Each end of a sand-filled fuse link needs a metal cap that holds the fuse wire and passes its current outward.

- It presses onto a porcelain tube: seat 23.11 mm in diameter and 14 mm long, bore 15 mm, end edge relieved by 1.2 x 2.5 mm. Interference wanted: 0.05 mm on diameter.
- A closed sleeve of 24.00 mm bore, with a 1 mm inside corner, presses over it once it is on the tube. Interference wanted: 0.06 mm on the cap's diameter before fitting, to which its swelling on the tube adds. The sleeve's floor lies flat against the cap's.
- The fuse wire is a coil 2.4 mm across, ending in an eye of 0.25 mm wire with a 1.9 mm opening. Hold it on the tube's axis against a 0.25 N pull, and allow soldering from outside. Solder must not touch the sleeve's floor.
- With the cap on, the coil is threaded through it and sand of 0.3 to 0.6 mm grain is poured in.
- 80,000 a year.

Two press fits and a soldered joint on one thin cup point to copper, deep drawn and tin plated. At 0.5 mm thick, an outside of 24.06 mm gives both fits: 0.06 over the sleeve's bore, and a 23.06 mm bore, 0.05 under the seat. Those diameters are ironed, since drawing alone would not hold them. The porcelain swells the cap by about 0.05 mm, so the sleeve, pressed on afterwards, meets 0.11 mm in all.

The cap is 14 mm long over its floor, so it covers 13.5 mm of the seat and stops short of the step. Its outside corner radius of 1.5 mm clears the sleeve's 1 mm corner.

The floor has a 12 mm window for coil and sand. Across it runs a hook 1.5 mm wide that ends 1.5 mm past the axis, so the eye slips over its end and hangs central.

The middle of the floor is dished in by 1.2 mm. The wire and its solder lie in the dish, clear of the sleeve. Window and hook are pierced after drawing, so drawing cannot distort them.

CAD program (OpenSCAD, mm):

```openscad
// Inner cap. The window passes coil and sand; the hook holds the coil on the axis, and the dish keeps its solder clear of the ferrule.

$fn = 96;

LINK_D = 25;
FERRULE_T = 0.5;
CUP_R = 1;
FERRULE_PRESS = 0.06;
CAP_L = 14;
CAP_T = 0.5;
DISH_D = 14.2;
DISH_H = 1.2;
DISH_RAMP = 0.8;
WINDOW_D = 12;
HOOK_W = 1.5;
HOOK_L = 7.5;
HOOK_R = 0.3;
CAP_D = LINK_D - 2 * FERRULE_T + FERRULE_PRESS;
eps = 0.01;

// The solid inside a drawn cup's skin, or inset from it; the floor's outside is z = 0.
module cup_form(d, length, inset, t, dish) {
    r = d / 2 - inset;
    fillet_r = CUP_R + t - inset;
    rim = DISH_D / 2 + inset * tan(atan(dish / DISH_RAMP) / 2);
    steps = $fn / 4;
    rotate_extrude()
        polygon(concat(
            [[0, -length], [r, -length]],
            [for (i = [0 : steps])
                let (a = 90 * i / steps)
                [r - fillet_r + fillet_r * cos(a), -inset - fillet_r + fillet_r * sin(a)]],
            [[rim, -inset], [rim - DISH_RAMP, -inset - dish], [0, -inset - dish]]
        ));
}

module window() {
    difference() {
        circle(d = WINDOW_D);
        translate([WINDOW_D / 2, 0])
            offset(r = HOOK_R)
                square([2 * (HOOK_L - HOOK_R), HOOK_W - 2 * HOOK_R], center = true);
    }
}

difference() {
    cup_form(CAP_D, CAP_L, 0, CAP_T, DISH_H);
    cup_form(CAP_D, CAP_L + eps, CAP_T, CAP_T, DISH_H);
    translate([0, 0, -CAP_L])
        linear_extrude(CAP_L)
            window();
}
```
